Please design the upper half of the motor mount at the tip of a drone's arm. Take the point where the motor's axis crosses the tube's as datum, x outward along the arm, z up.

The tube is 40 mm outside and 37 inside, ends at x = 32 and has an 8.05 mm hole in its top at x = 0. The motor's flat underside sits at z = 27, with M4 threads at (±10, ±27). A lower half closes round the tube from below; its 4.6 mm holes are at (±22, ±25.5) and its face is at z = -0.5. A lamp lens of 40 mm fills x = 34 to 46 and has a 0.8 mm ridge round it at x = 39, which the mount must hold.

The motor lifts 215 N and twists with up to 9.4 N m. It must stand upright without adjustment and be undone from below. The speed controller's case ends at x = -64. Quantity: 2,400 a year, outdoors in spray.

Die-cast A380 suits 2,400 a year and gives the tube's seat, the bosses and the locating peg in one shot. Only the screw holes are drilled.

The seat is half a barrel with a 3 mm wall, from x = -60 to 46. Over the 92 mm that lie on the tube, the motor's twist is a couple of only 9.4 / 0.092 = 102 N. An 8 mm peg drops into the tube's hole and sets the motor upright and at its radius, so nobody has to align it.

Above the barrel a hollow box with walls of about 3 mm rises to z = 27 and carries the motor's underside. Four bosses let long M4 screws pass up from below into the motor, which then comes off whole while the mount stays clamped. Four more bosses are tapped for the lower half. The face stops at z = 0.5, which leaves a 1 mm gap, so the screws squeeze the tube and not the joint. A groove at x = 39 takes the lens's ridge.

CAD program (FreeCAD, mm):

```python
"""Mount saddle."""

import math
import FreeCAD as App
import Part
from FreeCAD import Vector

TUBE_D = 40
DRAFT = 1
SPLIT = 0.5
MOUNT_X, MOUNT_D, MOUNT_TOP = (-60, 46), 46, 27
MOUNT_SCREWS = [(x, y) for x in (-22, 22) for y in (-25.5, 25.5)]
CARRIER_SCREWS = [(x, y) for x in (-10, 10) for y in (-27, 27)]
MOUNT_PEG, PEG_END = 8, 17  # sets the motor upright and at its radius
BEAD_X = 39
X, Y, Z = Vector(1, 0, 0), Vector(0, 1, 0), Vector(0, 0, 1)
PITCHES = {3: 0.5, 4: 0.7, 5: 0.8, 6: 1, 10: 1.5}


def panel(w, h, at, radius=0):
    """A rectangular wire centred on a point, its corners rounded."""
    a, b = w / 2 - radius, h / 2 - radius
    if not radius:
        corners = [(-a, -b), (a, -b), (a, b), (-a, b), (-a, -b)]
        return Part.makePolygon([at + Vector(x, y, 0) for x, y in corners])
    r = radius
    sides = [((-a, -b - r), (a, -b - r)), ((a + r, -b), (a + r, b)), ((a, b + r), (-a, b + r)), ((-a - r, b), (-a - r, -b))]
    centres = [(a, -b, 270), (a, b, 0), (-a, b, 90), (-a, -b, 180)]
    edges = []
    for (start, end), (x, y, angle) in zip(sides, centres):
        edges.append(Part.makeLine(at + Vector(*start, 0), at + Vector(*end, 0)))
        edges.append(Part.makeCircle(r, at + Vector(x, y, 0), Z, angle, angle + 90))
    return Part.Wire(edges)


def block(w, h, at, length, draft, radius=0):
    """A rectangular block that narrows upward by its draft."""
    inset = length * math.tan(math.radians(draft))
    top = panel(w - 2 * inset, h - 2 * inset, at + Z * length, radius - inset if radius else 0)
    return Part.makeLoft([panel(w, h, at, radius), top], True, True)


def turned(profile, along=Z):
    """Revolves a profile of (radius, distance along the axis)."""
    side = Y if along == X else X
    points = [side * r + along * h for r, h in profile]
    section = Part.Face(Part.makePolygon(points + points[:1]))
    return section.revolve(Vector(0, 0, 0), along, 360)


def post(x, y, d):
    """A round boss that narrows by its draft."""
    length = MOUNT_TOP - SPLIT
    boss = Part.makeCone(d / 2, d / 2 - length * math.tan(math.radians(DRAFT)), length)
    # the seam lies inside the saddle's wall
    boss.Placement = App.Placement(Vector(x, y, SPLIT), App.Rotation(Z, -math.copysign(90, y)))
    return boss


def tapped(at, size, depth):
    drill_depth = round(depth + 1.7 * PITCHES[size], 1)
    thread = Part.makeCylinder(size / 2, depth, at)
    core = Part.makeCylinder((size - PITCHES[size]) / 2, drill_depth, at)
    return thread.fuse(core)


def half_shell(xs, d, side):
    """Half a barrel round the tube, its ends drafted."""
    lean = 0.5
    shell = turned([(0, xs[0]), (d / 2, xs[0]), (d / 2, xs[1]), (0, xs[1])], X)
    points = [(xs[0], side * SPLIT), (xs[1], side * SPLIT), (xs[1] - lean, side * d / 2), (xs[0] + lean, side * d / 2)]
    outline = Part.makePolygon([Vector(x, -d, z) for x, z in points + points[:1]])
    return shell.common(Part.Face(outline).extrude(Y * (2 * d)))


def tube_seat(xs):
    r = TUBE_D / 2
    return turned([(0, xs[0] - 1), (r, xs[0] - 1), (r, xs[1] + 1), (0, xs[1] + 1)], X)


def lens_bead(play=0):
    """The ridge by which the mount holds the lamp's lens, as radius and x."""
    r = TUBE_D / 2
    return [(r, BEAD_X - 2 - play), (r + 0.8 + play, BEAD_X - 1), (r + 0.8 + play, BEAD_X + 1), (r, BEAD_X + 2 + play)]


def lens_groove():
    return turned([(0, BEAD_X - 3), *lens_bead(0.1), (0, BEAD_X + 3)], X)


holes = [tapped(Vector(x, y, SPLIT), 4, 9) for x, y in MOUNT_SCREWS]
holes += [Part.makeCylinder(4.3 / 2, MOUNT_TOP + 1, Vector(x, y, SPLIT)) for x, y in CARRIER_SCREWS]

barrel = half_shell(MOUNT_X, MOUNT_D, 1)

part = block(48, MOUNT_D + 0.6, Vector(0, 0, SPLIT), MOUNT_TOP - SPLIT, DRAFT, 2)
part = part.cut(block(41, 39.5, Vector(0, 0, 11), MOUNT_TOP, -DRAFT, 2))
bosses = [post(x, y, 9.5) for x, y in MOUNT_SCREWS]
for x, y in CARRIER_SCREWS:
    bosses.append(post(x, y, 9))
    bosses.append(block(6, 4, Vector(x, math.copysign(23.5, y), SPLIT), MOUNT_TOP - SPLIT, DRAFT))
part = part.multiFuse([barrel] + bosses).removeSplitter()
part = part.cut(tube_seat(MOUNT_X))
part = part.cut(lens_groove())
peg = turned([(0, PEG_END), (MOUNT_PEG / 2 - 0.7, PEG_END), (MOUNT_PEG / 2 - 0.07, PEG_END + 0.8), (MOUNT_PEG / 2, TUBE_D / 2 + 1), (0, TUBE_D / 2 + 1)])
part = part.fuse(peg).removeSplitter()
for hole in holes:
    part = part.cut(hole)

result = part.removeSplitter()
Part.show(result)
```
